This insulating body holds the live metal of a four-wire terminal block on a 35 mm rail with 1 mm lips, in a row at 5.2 mm pitch. From the rail's centre and the top of its lips, the copper strip's underside is 11.1 mm up, its lower arms' underside 10.0 mm up, and its contact faces at ±20 and ±31.5 mm. Steel sleeves 4.3 mm wide span 11.7 to 21.3 and 23.2 to 32.8 mm on each side, and their springs reach 22.9 mm up. Wires with 4.7 mm collars enter from above at ±18.7 and ±30.2 mm, each with a 0.4 × 2.5 mm screwdriver beside it; jumper pins enter at −7.3 and −2.8 mm and pass through 1.8 × 1.4 mm windows in the copper strip. A spring may push up with 35 N. It must be V-0 at 800 V and come off the rail by screwdriver. One million are needed a year.

A 4.7 mm collar in a 5.2 mm pitch leaves room for one thin wall only. The body is therefore open on one face, with a back wall that is 0.7 mm thick behind the metal and thins to 0.34 mm behind the wire funnels, and the next block closes it. That also lets the metal go in sideways. The last block in a row has its live metal bare until an end plate is pegged into the three 2 mm holes, so it must never be powered without one.

It is injection moulded in PA6 V0. The mould opens across the thickness, and one slide from above forms the funnels, tool channels and jumper shafts. The main faces along the opening direction have 0.5° draft, and the foot is cored from both sides to a web.

The rail sits in a 35.2 mm recess between a fixed hook reaching 1.6 mm and a latch nose reaching 1.2 mm. The latch hangs on three legs, so no separate spring is needed. The 1.3 mm leg beside the nose is strained most and needs testing.

Two catches 0.25 mm high hold the copper arms in, and are low enough to strip from the mould. The pocket roofs stand about 0.2 mm over the springs and stop one that is pulled upward.

The part in build123d (millimetres):

```python
"""Housing. x runs from the rail's centre, y into the body from the open face, z up from the sole; the top of the rail's lips is at z = 5.5."""

from math import cos, radians
from build123d import *

END, HEIGHT, WIDTH = 36.1, 35.4, 5.2
CLAMP_PITCH = 11.5
METAL_Y = 2.3
BAR_T = 1.0
BAR_Z = 16.6
FOLD_GAP = 0.1
BAR_TOP, ARM_Z = BAR_Z + BAR_T, BAR_Z - FOLD_GAP - BAR_T
JUMPER_X = (-7.3, -2.8)
CAGE_X = 11.7
CAGE_Z = BAR_Z
DRAFT = 0.5
DEEP = WIDTH - 0.7
WEB_Y, WEB_T = 2.3, 0.9  # the foot's web is cored from behind as well
RIB_Y, PANEL_Y, LEG_Y, MARK_Y = 0.8, 0.4, 0.2, 0.1
RAIL_X, RAIL_Z, LIP_Z = 17.6, 5.5, 4.3
HOOK_REACH, NOSE_REACH = 1.6, 1.2
BELLY_Z, SLOT_Z, DECK_Z = 12.6, 18.8, 29.4
RIM_X, INNER_X = 35.3, 33.9
SEAT_PLAY, LEAD_IN = 0.03, 0.2
FLOOR_Z, LEDGE_Z, ROOF_Z = ARM_Z - SEAT_PLAY, BAR_Z - SEAT_PLAY, BAR_TOP + 0.2  # floor and ledge carry the arms under the clamps
SOLE_T, TOE_Z, KNEE_Z, ARCH_Z = 1.5, 3.8, 5.9, 12.2
OUTER_LEG_X, INNER_LEG_X, LEG_T = -32.7, -20.7, 0.8
HOOK = [(RAIL_X, RAIL_Z), (RAIL_X, LIP_Z, 0.2), (RAIL_X - HOOK_REACH, LIP_Z, 0.3), (16.4, 2, 5), (17.4, 0, 1.5), (20.3, 0, 2), (END, 8.8, 1.5)]
LATCH = [(-END, BELLY_Z, 1), (OUTER_LEG_X, BELLY_Z, 0.6), (OUTER_LEG_X, SOLE_T, 0.7), (-34.8, SOLE_T, 0.6), (-34.5, TOE_Z, 0.6),
         (-END, TOE_Z, 0.7), (-END, 0, 1), (-18, 0, 1.5), (NOSE_REACH - RAIL_X, 3, 1), (NOSE_REACH - RAIL_X, LIP_Z, 0.2),
         (-RAIL_X, LIP_Z, 0.2), (-RAIL_X, KNEE_Z, 3), (-16.4, ARCH_Z, 0.5), (-14.4, ARCH_Z, 0.6), (-16, RAIL_Z, 0.6)]
LATCH_WINDOW = [(OUTER_LEG_X + LEG_T, SOLE_T, 0.4), (INNER_LEG_X, SOLE_T, 0.7), (INNER_LEG_X, KNEE_Z, 10), (-19.8, BELLY_Z, 1),
                (-24.2, BELLY_Z), (-24.7, ARCH_Z), (-29.7, ARCH_Z), (-30.2, BELLY_Z), (OUTER_LEG_X + LEG_T, BELLY_Z, 0.5)]
LATCH_SLOT = [(INNER_LEG_X + LEG_T, SOLE_T, 0.9), (-18.3, SOLE_T, 0.9), (-17.7, 2.9, 0.5), (-19, 3.6, 0.6), (-18.9, KNEE_Z, 8),
              (-17.7, ARCH_Z, 0.6), (-19.1, ARCH_Z, 0.6), (INNER_LEG_X + LEG_T, KNEE_Z, 9)]
LATCH_ROOT_Z = 11.9
LEG_RELIEF = (OUTER_LEG_X - LEG_T, SOLE_T + LEG_T, OUTER_LEG_X + 2 * LEG_T, LATCH_ROOT_Z)
SHOULDER_Z, END_GROOVE_Z, EAR_X, EAR_Z, MARKER_Z = 27.7, 27.3, 34.7, 33.9, 32.1
END_GROOVE = [(END, SHOULDER_Z, 0.4), (35.2, SHOULDER_Z, 0.2), (35.1, END_GROOVE_Z), (34.5, END_GROOVE_Z), (33.3, EAR_Z, 0.4),
              (EAR_X, EAR_Z, 0.3), (EAR_X, 34.8, 0.4), (21, HEIGHT, 300)]
TOP_GROOVE = [(9.9, HEIGHT, 0.3), (9, 34), (8.3, 34.1, 0.3), (7.6, 33.2, 0.2), (8, 32.9), (8, MARKER_Z),
              (1.9, MARKER_Z), (1.9, 32.9), (2.3, 33.2, 0.2), (1.5, 34.2, 0.3), (1, EAR_Z)]
HOOKED_POST = [(0.1, EAR_Z), (0.1, 34.6), (0.6, 34.9, 0.2), (0, HEIGHT, 0.3), (-0.8, 33.7)]
JUMPER_BAY = [(-0.9, DECK_Z), (-8.8, DECK_Z), (-8.9, 33.7), (-9.7, HEIGHT, 0.3)]
POCKET_X, POCKET_END, THROAT_Z, WALL_ROOF_Z, BOW_ROOF_Z = 11.1, 21.6, 25.15, 26.5, 28.6
BLOCK_X, BLOCK_END, BLOCK_Z = -9.6, -0.7, 11.6  # carries the bar under the jumper shafts
CLAMP_POCKET = [(POCKET_X, CAGE_Z), (POCKET_END, CAGE_Z), (POCKET_END, WALL_ROOF_Z), (19.5, WALL_ROOF_Z), (19.5, THROAT_Z), (18.2, THROAT_Z),
                (16, 26.9), (15.7, BOW_ROOF_Z), (10.3, BOW_ROOF_Z, 2.2), (10.3, 25.6, 1.5), (POCKET_X, 24.2)]
POST = [(13.3, 24, 0.15), (13.3, 27.3, 0.7), (11.7, 27.3, 0.8), (11.7, 26, 1), (12.9, 24, 0.2)]  # stands clear in the spring's bow
POST_Y = 1.0
BAR_SLOT = [(9.3, FLOOR_Z), (23, FLOOR_Z), (24, LEDGE_Z), (34.2, LEDGE_Z), (34.2, 18), (POCKET_X, 18), (POCKET_X, ROOF_Z), (9.3, ROOF_Z)]
DIVIDER, DIVIDER_GAP = (21, 17, 23.5, 25.8), (21, THROAT_Z, 23.5, WALL_ROOF_Z)
THRUST_RIB, THRUST_RIB_H = (POCKET_X - 0.3, 19, CAGE_X - 0.15, 23), 2.5  # takes the screwdriver's side push off a cage
CATCH_X, CATCH_L = 19, 3.0  # the arms spring over these ramps and drop behind them, while the middle rib keeps the bar down
CATCH = [(0, -LEAD_IN), (0, 0), (0.4, 0.25), (0.55, 0.25), (0.7, 0)]  # y, and height over the floor; low enough to strip from the mould
MIDDLE_RIB_X, MIDDLE_RIB_T = -0.6, 1.0
END_POCKET = [(INNER_X, 17.6), (RIM_X, 17.6), (RIM_X, WALL_ROOF_Z), (INNER_X, WALL_ROOF_Z)]
END_WEDGE = [(34.6, WALL_ROOF_Z), (INNER_X, END_GROOVE_Z), (33.3, 30.5), (32.7, 30.5), (32.7, 27.2), (INNER_X, 27.1, 0.7), (INNER_X, 26)]
END_RIB_Z, END_RIB_T = (20, 23.7), 0.8
MIDDLE_POCKET = [(-10.7, BAR_Z), (BLOCK_END, BAR_Z), (BLOCK_END, 15.1), (10.7, 15.1), (10.7, ROOF_Z), (9.4, ROOF_Z), (9.4, 24.3), (7, 24.3),
                 (7, SLOT_Z), (3.3, SLOT_Z), (3.3, 20), (6, 20), (6, 27), (7, 27), (7, 25.4), (9.4, 25.4), (9.4, 29.5), (3, 29.5), (3, 27, 1.5),
                 (0.4, 27), (0.4, 20), (1.3, 20), (1.3, SLOT_Z), (-10.7, SLOT_Z)]
SHELF_WEB, SHELF_WEB_Y = (1, 18.9, 3.6, 19.9), 3.0
SEAT_SLIT = [(-5.5, 17), (-5.8, 12.3, 0.4), (-4.5, 12.3, 0.4), (-4.8, 17)]
SHAFT_SLIT = (-5.5, 21, -4.7, 27.5)
UNDER_FLOOR, UNDER_LEDGE, UNDER_RIB = 14.8, 15.4, 16.8
FOOT_POCKET = [(-RIM_X, UNDER_RIB), (-RIM_X, 13.5), (-30, 13.5), (-29.4, 13), (-25, 13), (-24.4, 13.5), (-20.6, 13.5), (-20, 13.2),
               (-12.9, 13.2, 1), (-14.7, 6.6), (18.6, 6.6, 1.2), (18.6, 3.4, 1.1), (17.1, 3.4), (17.9, 0.8, 1), (20.1, 0.8), (23.8, 2.9),
               (23.8, UNDER_LEDGE), (23.3, UNDER_FLOOR), (11.2, UNDER_FLOOR), (11.2, 14.4), (BLOCK_END, 14.4), (BLOCK_END, BLOCK_Z),
               (BLOCK_X, BLOCK_Z), (BLOCK_X, UNDER_FLOOR), (-23.3, UNDER_FLOOR), (-24.1, UNDER_LEDGE), (-INNER_X, UNDER_LEDGE), (-INNER_X, UNDER_RIB)]
HEEL_POCKET = [(24.8, 3.5), (RIM_X, 9.3), (RIM_X, UNDER_RIB), (INNER_X, UNDER_RIB), (INNER_X, UNDER_LEDGE), (24.8, UNDER_LEDGE)]
PANEL_Z, PANEL_TOP = 29.2, 34.5
PANEL_X = [(-27.7, -21), (-16.2, -9.8), (10.7, 16.2), (21, 27.7)]
CORING_X, CORING_CHAMFER = 21.8, 0.6
CORING = [(CORING_X, PANEL_Z), (23.9, PANEL_Z), (22.7, PANEL_TOP), (CORING_X, PANEL_TOP)]
SHALLOW_CORING = [(-9.8, PANEL_Z), (-9.8, PANEL_TOP), (-11, PANEL_TOP), (-12.3, PANEL_Z)]
BOW_GROOVE, BOW_GROOVE_W = [(-11.4, 29.1), (-9.9, 27.8), (-9.5, 26.2)], 0.4
PEGS = [(-27.1, 14.3), (1.4, 28.6), (31.5, 14.3)]
PEG_HOLE, PEG_HOLE_DEPTH, PEG_BOSS, PEG_LEAD = 2.0, 3.0, 3.3, 0.15
EJECTOR_D, SMALL_EJECTOR_D = 1.5, 0.9
EJECTOR_PADS = [(-35.1, 13.6), (-3.6, 6.4), (7, 6.4), (19.6, 0.9), (25, 11.5), (35.2, 10.9)]
EJECTOR_MARKS = [(-7.7, 14.1), (-2.5, 14.1), (-5.1, 28.5), (0.6, 32.9), (9.6, 32.9)]
PANEL_MARKS = [(-24.6, 33.3), (-13.1, 33.3), (24.6, 33.3)]
SMALL_MARKS = [(-35.3, 3), (-17.2, 12.3), (-17, 3.7), (-35.1, 13.6), (-35.4, 26.9), (35.4, 26.9), (-33.8, 34.3), (33.8, 34.3)]
ENTRY_X, ENTRY_Y = 18.7, 2.25
CORE_TOP = HEIGHT + 0.6
FUNNEL = [(2.62, CORE_TOP), (2.55, 28.9), (1.55, 27.2), (1.5, 25)]  # radius and height; 4.8 clear in a row, for ferrule DIN 46228-4, 2.5 x 10
SILL = [(-1, 0), (0, 0), (0.6, -0.9), (0.65, -2), (-1, -2)]  # y, and height over the collar's seat
TOOL_Y = 2.5
TOOL_CHANNEL = [(CORE_TOP, 11.3, 15.7, 3.0), (28, 14.6, 15.62, 2.8)]
SHAFT, SHAFT_RIB, SHAFT_Z = (3.6, 3.6), (2.0, 2.8), SLOT_Z - 0.5
PROBE_X, PROBE_D = -6.8, 3.2  # hollows the rib between the shafts
PIN_POCKET, PIN_POCKET_Z = (2.4, 2.2), 12.4  # room for the jumper's tips
KEYWAY_X, KEYWAY, KEYWAY_Z = -9.6, (2.0, 1.0), 29.8


class Outline(BaseSketchObject):
    """A polygon whose corners are rounded where they have a radius."""

    def __init__(self, corners, mode=Mode.ADD):
        face = Face(Wire.make_polygon([c[:2] for c in corners]))
        for x, y, radius in (c for c in corners if len(c) == 3):
            face = face.fillet_2d(radius, [face.vertices().sort_by_distance((x, y, 0))[0]])
        super().__init__(face if face.normal_at().Z > 0 else -face, mode=mode)


def box(x0, z0, x1, z1):
    return [(x0, z0), (x1, z0), (x1, z1), (x0, z1)]


def left(corners):
    return [(-x, *rest) for x, *rest in reversed(corners)]


def drafted(depth, mode=Mode.ADD):
    """Extrudes the last sketch by depth along y, and narrows it on the way by the mould's draft."""
    plane = Plane.XZ if depth < 0 else Plane.ZX
    solids = []
    for prism in extrude(amount=abs(depth), dir=plane.z_dir, mode=Mode.PRIVATE).solids():
        root, *sides, _ = prism.faces().sort_by(Axis((0, 0, 0), plane.z_dir))
        solids.append(prism.draft(sides, Plane(root.center(), z_dir=plane.z_dir), DRAFT))
    add(solids, mode=mode)


def top_openings():
    """Wire funnels, tool channels and jumper shafts: all that the mould's slide forms."""
    with BuildPart() as cores:
        for shift in (0, CLAMP_PITCH):
            centre = (ENTRY_X + shift, ENTRY_Y, 0)
            with BuildSketch(Plane(centre, (1, 0, 0), (0, -1, 0))):
                Outline([(0, CORE_TOP), *FUNNEL, (0, FUNNEL[-1][1])])
            revolve(axis=Axis(centre, (0, 0, 1)))
            for z, x0, x1, width in TOOL_CHANNEL:
                with BuildSketch(Plane((shift, TOOL_Y, z))):
                    Outline(box(x0, -width / 2, x1, width / 2))
            loft()
        # A level sill ends each funnel's side opening
        with BuildSketch(Plane.YZ), Locations((0, FUNNEL[1][1])):
            Outline(SILL)
        extrude(amount=END, mode=Mode.SUBTRACT)
        mirror(about=Plane.YZ)
        top = Plane.XY.offset(CORE_TOP)
        with BuildSketch(top):
            with Locations([(x, METAL_Y) for x in JUMPER_X]):
                Rectangle(*SHAFT)
            with Locations((PROBE_X, METAL_Y)):
                Circle(PROBE_D / 2)
            with Locations((sum(JUMPER_X) / 2, 0)):
                Rectangle(*SHAFT_RIB, mode=Mode.SUBTRACT)
        extrude(amount=SHAFT_Z - CORE_TOP, taper=DRAFT)
        with BuildSketch(top), Locations([(x, METAL_Y) for x in JUMPER_X]):
            Rectangle(*PIN_POCKET)
        extrude(amount=PIN_POCKET_Z - CORE_TOP, taper=DRAFT)
        with BuildSketch(top), Locations((KEYWAY_X, METAL_Y)):
            Rectangle(*KEYWAY)
        extrude(amount=KEYWAY_Z - CORE_TOP, taper=DRAFT)
    return cores.part


def foot_pockets():
    """The pockets on both sides of the foot's web, round the bosses and ejector pads."""
    with BuildSketch() as pockets:
        Outline(FOOT_POCKET)
        Outline(HEEL_POCKET)
        with Locations(PEGS):
            Circle(PEG_BOSS / 2, mode=Mode.SUBTRACT)
        with Locations(EJECTOR_PADS):
            Circle(EJECTOR_D / 2, mode=Mode.SUBTRACT)
    return pockets.sketch


def back_pockets():
    with BuildPart() as pockets:
        with BuildSketch(Plane.XZ.offset(-WIDTH)):
            add(foot_pockets())
            Outline(box(-END, 0, END, FLOOR_Z), mode=Mode.INTERSECT)
            Outline(left(SHALLOW_CORING))
        drafted(WEB_Y + WEB_T - WIDTH)
        with BuildSketch(Plane.XZ.offset(-WIDTH)):
            Outline(box(*LEG_RELIEF))
        drafted(-LEG_Y)
    return pockets.part


with BuildPart() as housing:
    # Body with rail foot and marker grooves
    with BuildSketch(Plane.XZ.offset(-WIDTH)):
        Outline(HOOK + END_GROOVE + TOP_GROOVE + HOOKED_POST + JUMPER_BAY + left(END_GROOVE) + LATCH)
    drafted(-WIDTH)
    # Openings that leave the latch on three legs
    with BuildSketch(Plane.XZ):
        Outline(LATCH_WINDOW)
        Outline(LATCH_SLOT)
    drafted(WIDTH, Mode.SUBTRACT)
    # Room for the metal, and coring down to the back wall
    with BuildSketch(Plane.XZ):
        with Locations((0, 0), (CLAMP_PITCH, 0)):
            Outline(CLAMP_POCKET)
        for corners in (BAR_SLOT, box(*DIVIDER_GAP), END_POCKET, CORING):
            Outline(corners)
        for z in END_RIB_Z:
            Outline(box(INNER_X, z - END_RIB_T / 2, RIM_X, z + END_RIB_T / 2), mode=Mode.SUBTRACT)
        mirror(about=Plane.YZ)
        Outline(MIDDLE_POCKET)
        Outline(box(MIDDLE_RIB_X - MIDDLE_RIB_T / 2, BAR_TOP, MIDDLE_RIB_X + MIDDLE_RIB_T / 2, SLOT_Z), mode=Mode.SUBTRACT)
        Outline(SEAT_SLIT)
    drafted(DEEP, Mode.SUBTRACT)
    chamfer(housing.edges().sort_by_distance((MIDDLE_RIB_X, 0, BAR_TOP))[0], LEAD_IN)
    # Lead-in along the edges that the metal slides in on
    with BuildSketch(Plane.XZ), Locations((0, -LEAD_IN)):
        for corners in (BAR_SLOT, left(BAR_SLOT), box(BLOCK_X, BAR_Z, BLOCK_END, BAR_TOP)):
            Outline(corners)
    extrude(amount=LEAD_IN / cos(radians(45)), dir=(0, 1, 1), mode=Mode.SUBTRACT)
    # Spring posts, thrust ribs and the shelf's web stand on the back wall
    with BuildSketch(Plane.XZ.offset(-DEEP)):
        with Locations((0, 0), (CLAMP_PITCH, 0)):
            Outline(POST)
        mirror(about=Plane.YZ)
    drafted(POST_Y - DEEP)
    with BuildSketch(Plane.XZ.offset(-DEEP)):
        with Locations((0, 0), (CLAMP_PITCH, 0)):
            Outline(box(*THRUST_RIB))
        mirror(about=Plane.YZ)
    drafted(-THRUST_RIB_H)
    with BuildSketch(Plane.XZ.offset(-DEEP)):
        Outline(box(*SHELF_WEB))
    drafted(SHELF_WEB_Y - DEEP)
    # Catches in front of the arms
    with BuildSketch(Plane.YZ.offset(-CATCH_X), Plane.YZ.offset(CATCH_X)), Locations((0, FLOOR_Z)):
        Outline(CATCH)
    extrude(amount=CATCH_L / 2, both=True)
    # Web of the foot
    with BuildSketch(Plane.XZ):
        add(foot_pockets())
    drafted(WEB_Y, Mode.SUBTRACT)
    add(back_pockets(), mode=Mode.SUBTRACT)
    # Ribs that stand back from the face, and shallow coring
    with BuildSketch(Plane.XZ):
        for corners in (box(*DIVIDER), END_POCKET, END_WEDGE):
            Outline(corners)
            Outline(left(corners))
        Outline(SHALLOW_CORING)
        Outline(box(*SHAFT_SLIT))
    drafted(RIB_Y, Mode.SUBTRACT)
    # Sunk panels over the tool channels
    with BuildSketch(Plane.XZ):
        for x0, x1 in PANEL_X:
            Outline(box(x0, PANEL_Z, x1, PANEL_TOP))
    drafted(PANEL_Y, Mode.SUBTRACT)
    chamfer([housing.edges().sort_by_distance((x, PANEL_Y, (PANEL_Z + PANEL_TOP) / 2))[0] for x in (-CORING_X, CORING_X)], CORING_CHAMFER)
    # Groove round the left inner bow
    with BuildSketch(Plane.XZ):
        SlotArc(Edge.make_three_point_arc(*BOW_GROOVE), BOW_GROOVE_W)
    extrude(amount=PANEL_Y, dir=(0, 1, 0), mode=Mode.SUBTRACT)
    # The latch's outer leg runs clear of the next block
    with BuildSketch(Plane.XZ):
        Outline(box(*LEG_RELIEF))
    extrude(amount=-LEG_Y, mode=Mode.SUBTRACT)
    # Ejector marks
    for y, places, d in ((0, EJECTOR_MARKS, EJECTOR_D), (0, SMALL_MARKS, SMALL_EJECTOR_D), (PANEL_Y, PANEL_MARKS, EJECTOR_D)):
        with BuildSketch(Plane.XZ.offset(-y)), Locations(places):
            Circle(d / 2)
        extrude(amount=-MARK_Y, mode=Mode.SUBTRACT)
    # Peg holes
    with BuildSketch(Plane.XZ), Locations(PEGS):
        Circle(PEG_HOLE / 2)
    drafted(PEG_HOLE_DEPTH, Mode.SUBTRACT)
    with BuildSketch(Plane.XZ), Locations(PEGS):
        Circle(PEG_HOLE / 2 + PEG_LEAD)
    extrude(amount=-2 * PEG_LEAD, taper=45, mode=Mode.SUBTRACT)
    add(top_openings(), mode=Mode.SUBTRACT)

result = housing.part
```
